Each front support wheel of a pipe clamp hangs in a fork, and two of these pieces hold the fork and set its height. The crew must be able to adjust it from outside, wheel in place, and then lock it.

Measure outwards from the face of the frame's block. The block is 30 mm deep and has an M12 thread right through. The fork's foot must stand anywhere from 17 to 24.5 above that face. The fork's end block is 24 mm deep, with a 13 mm hole. The wheel's tread runs 64 above the foot, and nothing may come near the pipe wall there.

A wheel carries up to 4 kN towards the frame, half of it on each piece. They work in wet grit. 160 a year.

A screw that carries the fork on a shoulder gives both height and support. I turn it from C45 as an M12 stud, 100 mm long, with a 20 mm collar on which the fork's foot stands. Its edges are chamfered by 1 mm, so 2 kN stands on 122 mm2 around the 13 mm hole, at 16 MPa. The thread's core sees 26.

Below the foot it runs 50 mm inwards. At the highest setting 25.5 mm are still in the block. At the lowest, the thread ends 5 mm above the block's face, so it doesn't bind.

Above the foot come the fork's 24 mm and a nut of 10.8. The last 10 mm are milled to flats 9 mm apart, which stand free of the nut. Loosen the nut, turn the flats, and tighten it again: it clamps the fork on the collar and locks the height. The end stays 14 mm under the tread. Zinc plating keeps the threads moving.

The model, in build123d:

```python
"""Fork stud. z points outwards from the collar's face, on which the fork's foot stands; the block's face lies at z = -17 to -24.5."""

import math
from functools import cache
from build123d import *

def stepped(start, *steps, edge=0.5, bore=False):
    """A turned outline (radius, z) from steps of (diameter, up to z), with its standing corners chamfered."""
    out, side, z = [], -1 if bore else 1, start
    radii = [None, *(d / 2 for d, _ in steps), None]
    for k, (d, end) in enumerate(steps, 1):
        r = d / 2
        first, last = [0 if r == 0 else edge if other is None else max(0, min(edge, side * (r - other))) for other in (radii[k - 1], radii[k + 1])]
        points = [(r - side * first, z), (r, z + first), (r, end - last), (r - side * last, end)]
        for point in points:
            if not out or math.dist(point, out[-1]) > 1e-6:
                out.append(point)
        z = end
    return out


STUD_L = 100
STUD_COLLAR_D = 20
STUD_COLLAR_T = 6
STUD_FLATS = 9
STUD_FLAT_L = 10
STUD_OUT = stepped(-STUD_L / 2, (12, -STUD_COLLAR_T), (STUD_COLLAR_D, 0), (12, STUD_L / 2), edge=1)
HIGH = (Align.CENTER, Align.CENTER, Align.MAX)


def half(outside, inside=None):
    """The half section of a turned piece, for revolve."""
    inside = inside or [(0, outside[0][1]), (0, outside[-1][1])]
    return Face(Wire.make_polygon([(r, 0, z) for r, z in outside + inside[::-1]]))


@cache
def make_fork_stud():
    with BuildPart() as stud:
        revolve(half(STUD_OUT), Axis.Z)
        with Locations(*[(0, way * (STUD_FLATS / 2 + 5), STUD_L / 2) for way in (1, -1)]):
            Box(STUD_COLLAR_D, 10, STUD_FLAT_L, align=HIGH, mode=Mode.SUBTRACT)
    return stud.part


result = make_fork_stud()
```
